One part has to clamp a drive wheel's fixed axle into its block and carry a small sprung castor behind the wheel of a mobile robot. Datum: the axle's centre line at the block's middle; x outboard, y to the rear.
- Block: 24 mm in x, 52 in y, with four M6 screws from above at x ±6, y ±17.
- Axle: 15 mm, with a flat on top, 6 mm above its centre. The part presses on this flat.
- Tyre: 140 mm in diameter, its inner face at x 15.
- Frame plate: its outer face at x -20.
- Castor: a 50 x 50 mm top plate at the level of the axle's flat, centred at x 19, y 133, with four M5 screws from below on a 38 mm square. Its wheel touches the floor up to 14 mm behind that centre.
- The castor presses with 35 to 55 N, or 200 N once its arm meets its stop.
- Wet floors. 1,200 a year, left and right.

Axle flat and castor plate lie at the same level, so a flat plate does both jobs without a bend or a weld. I choose 12 mm aluminium 5052, laser cut. It gives the castor's M5 screws 9 mm of thread, and it doesn't rust if the paint is chipped.

The outline follows the tyre. Beside the wheel the plate is 28 mm wide and stays 1 mm clear of the tyre's face. From 78 mm behind the axle, where the tyre has ended, it widens outward to carry the castor.

The section to check runs through the clamp's two rear holes: the castor pushes the plate up, off the block, and the screws there hold it down. With 200 N on the castor and 130 mm from its wheel to these screws, 26,000 N mm act on the 14.8 mm of width that the holes leave, or 355 mm³: 73 MPa. In the usual H32 temper 5052 yields at about 190 MPa, so the plate holds. At the normal 55 N it bends by about 0.14 mm, so the castor's spring does the yielding.

The clamp's holes are 6.6 mm. Their play lets the plate turn by about 1°, which is 1.1 mm at the tyre's rim and enough to touch it. So a 1 mm strip is held between plate and tyre while the screws are tightened. The plate is symmetrical through its thickness, so it is turned over for the other side.

CAD program (FreeCAD, mm):

```python
"""Tail plate, drawn for the left side. The block's middle, x 0 in the brief, is at x 276 here; z 0 is the plate's mid-thickness, 12 above the axle's centre."""

import math
import FreeCAD as App
import Part
from FreeCAD import Vector

SIDES = (1, -1)  # left, right

LENGTH = 516
FOOT_Y = 8
SKIRT_R = 354
BUMPER_T = 10
WHEEL_X = 291
BLOCK_X = 276
BLOCK_HOLES = (6, 17)
TAIL_T, TAIL_END = 12, LENGTH + FOOT_Y - SKIRT_R - BUMPER_T
TAIL_CASTOR_AT = (295, 133)
TAIL_CASTOR_HOLES = 38


def outline(corners, z):
    """A face at height z from corners (x, y, radius)."""
    points = [Vector(x, y, z) for x, y, radius in corners]
    arcs = []
    for i, here in enumerate(points):
        radius = corners[i][2]
        a = (points[i - 1] - here).normalize()
        b = (points[(i + 1) % len(points)] - here).normalize()
        half = a.getAngle(b) / 2
        reach = radius / math.tan(half)
        middle = here + (a + b).normalize() * (radius / math.sin(half) - radius)
        arcs.append((here + a * reach, middle, here + b * reach))
    edges = []
    for arc, after in zip(arcs, [*arcs[1:], arcs[0]]):
        edges.append(Part.Arc(*arc).toShape())
        edges.append(Part.LineSegment(arc[2], after[0]).toShape())
    return Part.Face(Part.Wire(edges))


def four(x, y, z=0):
    return [Vector(i * x, j * y, z) for i in SIDES for j in SIDES]


inner, outer = BLOCK_X - 14, TAIL_CASTOR_AT[0] + 27
bottom = -TAIL_T / 2
plate = outline([
    (inner, -27, 3),
    (WHEEL_X - 1, -27, 3),
    (WHEEL_X - 1, 78, 6),
    (outer, 96, 12),
    (outer, TAIL_END, 5),
    (inner + 6, TAIL_END, 5),
    (inner, 100, 40),
], bottom).extrude(Vector(0, 0, TAIL_T))

holes = [Part.makeCylinder(3.3, TAIL_T, Vector(BLOCK_X, 0, bottom) + place) for place in four(*BLOCK_HOLES)]
holes += [
    Part.makeCylinder(2.5, TAIL_T, Vector(*TAIL_CASTOR_AT, bottom) + place)
    for place in four(TAIL_CASTOR_HOLES / 2, TAIL_CASTOR_HOLES / 2)
]

result = plate.cut(holes)
Part.show(result)
```
